A sensor head has a roof and hoods of 2 mm aluminium sheet. Some of their free edges flutter and bend when the hoods are taken off. One strip, used in five places, should stiffen them.

- Roof: its rim hangs 58 mm down. One side is 1,003 mm long and needs three strips in a row; another is 358 mm long and needs one.
- The hood below slides past, its top 18 mm under the roof's rim. Nothing may reach that far.
- Rear hood: one strip inside, upright beside its front edge, which is 508 mm high and folded 42 mm inward.
- The sheets will be drilled to match the strip. It must come off with hand tools.
- Wind, handling and rain.
- Ten strips a year.

The two roof sides settle the length. Three strips of 332 mm with 1 mm between them cover 998 of 1,003 mm, and one covers most of the 358 mm side. The same length suits the hood's edge, so one blank serves all five places.

It is 26 mm wide and 2 mm thick, which doubles the roof's sheet where it is weakest. On the roof its middle lies 10 mm above the rim's cut edge, so it covers that edge by 3 mm and stays 15 mm clear of the hood. On the rear hood it adds next to nothing: the 42 mm fold has 12,300 mm⁴ against bending, the strip 17 mm⁴. That strip can be left out.

Two 5.5 mm holes, 250 mm apart, take M5 screws with nuts, so it comes off without drilling out rivets. Each end overhangs its screw by only 41 mm and lies flat.

The strip is 5052 like the sheets, so the two don't corrode each other. Steel screws can still corrode the aluminium where it is bare and wet, so the holes drilled in the sheets need paint too. It is laser cut with 2 mm corners, and its edges are broken before coating.

The model, in FreeCAD:

```python
"""Edge strip."""

import FreeCAD as App
import Part
from FreeCAD import Vector

EDGE_BREAK = 0.3  # on the cut edges that a hand meets; round holes are filled by screws
CLEAR = {3: 3.4, 4: 4.5, 5: 5.5, 6: 6.6, 8: 9, 10: 11, 12: 13.5, 16: 17.5, 20: 22}  # ISO 273 medium
STRIP = (332, 26, 2)
STRIP_SCREWS = [(-125, 0), (125, 0)]


def make_edge_strip(edge=EDGE_BREAK):
    """A flat piece with its cut edges broken. edge=0 leaves it as cut."""
    length, width, thickness = STRIP
    piece = Part.makeBox(length, width, thickness, Vector(-length / 2, -width / 2, 0))
    corners = [e for e in piece.Edges if abs(e.CenterOfMass.z - thickness / 2) < 1e-6]
    piece = piece.makeFillet(2, corners)
    if edge:
        all_round = [e for e in piece.Edges if abs(e.CenterOfMass.z - thickness / 2) > thickness / 4]
        piece = piece.makeChamfer(edge, all_round)
    holes = [Part.makeCylinder(CLEAR[5] / 2, thickness + 2, Vector(x, y, -1)) for x, y in STRIP_SCREWS]
    return piece.cut(holes)


result = make_edge_strip()
Part.show(result)
```
